The upper arm of a robot has an opening over the right-hand end of its elbow pivot, where the drive's screws are reached. Design its lid.

- It lies in an egg-shaped pocket in the arm's flank: radius 78.8 mm round the pivot, 46.8 mm round a point 63 mm toward the shoulder, joined by flanks of 170.8 mm radius. The egg's axis leans 9.5° from the arm's centreline, to the rear.
- The pocket's floor is 93 mm from the arm's middle. The arm's rounded skin reaches 113 mm, and the lid must carry it on without a step. Round the elbow's end the skin meets the floor 71 mm from the pivot, inside the egg, so the pocket has no wall there.
- Six M4 threads, 9 mm deep. Along and across the egg's axis from the pivot, toward the shoulder positive: (−53.5, ±37.5), (16.5, ±63.5), (80, ±37).
- The drive's screws lie below the pocket's floor. The opening in that floor is an egg on the same axis: radius 61 mm round the pivot, 32 mm round a point 65 mm toward the shoulder, joined by flanks of 150 mm radius.
- Coolant spray, IP65; opened for service.
- Load: knocks only. 400 a year.

The outer face has to be the arm's own double-curved skin, so it is cast: A356 in sand, with the seat faced and the holes drilled afterwards.

Where the pocket has a wall, the outline is its egg drawn in by 0.8 mm, which leaves an even seam for casting tolerance and paint. Round the elbow's end the lid stops where the skin meets the floor, 71 mm from the pivot. The lid is 180 mm long and stands 20 mm above its seat. Its edge along the seam has a slight draft, so that it leaves the sand.

Inside, the hollow follows the skin at 3.5 mm. Its side walls are some 10 mm high and would tear the sand if they stood upright, so they have 2° of draft, added as metal: 0.35 mm at that height. Solid metal stays round the six screws, with the same draft, and the heads sit in 8.5 mm recesses below the surface, 4 mm above the seat.

Sealing is by 2 mm foam in a rebate 1.3 mm deep that runs 5.5 mm wide round the hollow. The metal outside the rebate seats on the pocket's floor, so the foam is always squeezed by the same 35%.

The part in CadQuery (millimetres):

```python
"""Right elbow cover.

The origin is on the pocket's floor at the pivot: X runs along the arm away from the shoulder, Y to the rear, Z out of the arm.
"""

import math
import cadquery as cq

UPPER_ARM = 440
DRAFT = 0.02  # slope of cast walls from the parting
HOLLOW_DRAFT = 0.035  # 2 degrees, on the walls inside
FOAM_W = 5.5
REBATE = 1.3
CLEARANCE = {3: 3.4, 4: 4.5, 5: 5.5, 6: 6.6}
ARM_ROWS = [(0, -93, 93, 66, 60, 1.5), (18, -92, 91, 66, 44, 1.5), (45, -84, 87, 66, 20, 1.5), (80, -70, 83, 66, 9, 1),
            (120, -56, 81, 66, (5.5, 6)), (165, -44, 80, 68, (4, 4.8)), (215, -38, 79, 74, (3.8, 4.4)), (270, -39, 79, 86, (3.9, 4.3)),
            (325, -50, 79, 100, (4.2, 4.5)), (375, -66, 80, 110, 4.9), (418, -77, 80, 113, 5.4), (UPPER_ARM, -79, 79, 113, 5.6)]
ELBOW_SEAT = 93
ELBOW_COVER_SLANT = 170.5
ELBOW_COVER_EGG, ELBOW_WINDOW_EGG = (78, 46, 63, 170), (61, 32, 65, 150)  # head radius, tip radius, their distance, flank radius
ELBOW_SCREW_PAIRS = [(-53.5, 37.5), (16.5, 63.5), (80, 37)]
COVER_WALL = 3.5
COVER_GRIP = {4: 4, 3: 5}


def sin(angle):
    return math.sin(math.radians(angle))


def cos(angle):
    return math.cos(math.radians(angle))


def turn(points, angle):
    return [(x * cos(angle) - y * sin(angle), x * sin(angle) + y * cos(angle)) for x, y in points]


def handed(points, side):
    return [(x, y * side) for x, y in points]


ELBOW_SCREWS = turn(ELBOW_SCREW_PAIRS + handed(ELBOW_SCREW_PAIRS[::-1], -1), ELBOW_COVER_SLANT)


def smooth(poles):
    """The cubic B-spline of these poles, with even knots and clamped ends."""
    p = poles
    points = [
        p[0],
        p[1] * (1 / 4) + p[2] * (7 / 12) + p[3] * (1 / 6),
        *((a + b * 4 + c) * (1 / 6) for a, b, c in zip(p[2:-4], p[3:-3], p[4:-2])),
        p[-4] * (1 / 6) + p[-3] * (7 / 12) + p[-2] * (1 / 4),
        p[-1],
    ]
    tangents = [(p[1] - p[0]) * 3, (p[-1] - p[-2]) * 3]
    knots = [float(k) for k in range(len(points))]
    return cq.Edge.makeSpline(points, tangents=tangents, parameters=knots, scale=False)


def girth(x, y0, y1, half, fullness, crown=0):
    """The section of a link at x: a superellipse from y0 to y1, half wide to each side of the parting plane."""
    steps, powers = 12, fullness if isinstance(fullness, tuple) else (fullness, fullness)
    swell, lead = 3 / (2 + cos(180 / steps)), math.pi / steps / 3
    circle = [(1, 0), (1, lead), *((swell * round(cos(180 * k / steps), 12), swell * sin(180 * k / steps)) for k in range(1, steps)), (-1, lead), (-1, 0)]
    poles = []
    for c, s in circle:
        power = 2 / powers[c > 0] if c else sum(1 / n for n in powers)
        rise = s ** power
        poles.append(((y0 + y1) / 2 + math.copysign(abs(c) ** power, c) * ((y1 - y0) / 2 - crown * rise ** 2 - DRAFT * half * rise), half * rise))
    return cq.Wire.assembleEdges([smooth([cq.Vector(x, y, z * side) for y, z in poles[::side]]) for side in (1, -1)])


def arm_skin():
    """A loft through the rows; its elbow end is the last section turned about the pivot."""
    sections = [girth(*row) for row in ARM_ROWS]
    rear = cq.Solid.makeBox(2, 200, 400, cq.Vector(UPPER_ARM - 1, 0, -200))
    half = cq.Face.makeFromWires(sections[-1]).intersect(rear).Faces()[0]
    end = cq.Workplane("YZ", origin=(UPPER_ARM, 0, 0)).add(half).revolve(180, (0, 0), (0, -1))
    return cq.Workplane(obj=cq.Solid.makeLoft(sections)).union(end)


def egg(head, tip, distance, flank, grow=0, z=0):
    """An egg of four tangent arcs round the elbow pivot."""
    x = ((flank - head) ** 2 - (flank - tip) ** 2 + distance ** 2) / (2 * distance)
    centre = cq.Vector(x, -math.sqrt((flank - head) ** 2 - x ** 2), 0)
    a, m, b = (centre + (cq.Vector(along, 0, 0) - centre).normalized() * (flank + grow) for along in (0, distance / 2, distance))
    plane = cq.Plane((0, 0, z), (cos(ELBOW_COVER_SLANT), sin(ELBOW_COVER_SLANT), 0), (0, 0, 1))
    return (
        cq.Workplane(plane)
        .moveTo(a.x, -a.y)
        .threePointArc((-head - grow, 0), (a.x, a.y))
        .threePointArc((m.x, m.y), (b.x, b.y))
        .threePointArc((distance + tip + grow, 0), (b.x, -b.y))
        .threePointArc((m.x, -m.y), (a.x, -a.y))
        .close()
    )


def tapered_egg(sizes, z0, z1, slope):
    """An egg-shaped prism with draft."""
    return cq.Workplane(obj=cq.Solid.makeLoft([egg(*sizes, slope * z, z).val() for z in (z0, z1)], True))


def elbow_cover_room(skin):
    room = skin.translate((-UPPER_ARM, 0, -ELBOW_SEAT - COVER_WALL)).intersect(tapered_egg(ELBOW_WINDOW_EGG, -3, 30, -HOLLOW_DRAFT))
    for x, y in ELBOW_SCREWS:  # the metal round each grows thicker away from the seat
        room = room.cut(cq.Workplane(obj=cq.Solid.makeCone(7 - 3 * HOLLOW_DRAFT, 7 + 30 * HOLLOW_DRAFT, 33, cq.Vector(x, y, -3))))
    return room


def make_right_elbow_cover():
    skin = arm_skin()
    return (
        skin.translate((-UPPER_ARM, 0, -ELBOW_SEAT))
        .intersect(tapered_egg(ELBOW_COVER_EGG, 0, 30, -DRAFT))
        .cut(elbow_cover_room(skin))
        .cut(egg(*ELBOW_WINDOW_EGG, FOAM_W, -1).extrude(1 + REBATE))
        # Screw holes, with recesses for the heads.
        .copyWorkplane(cq.Workplane("XY", origin=(0, 0, 16)))
        .pushPoints(ELBOW_SCREWS)
        .cboreHole(CLEARANCE[4], 8.5, 16 - COVER_GRIP[4])
    )


result = make_right_elbow_cover()
```
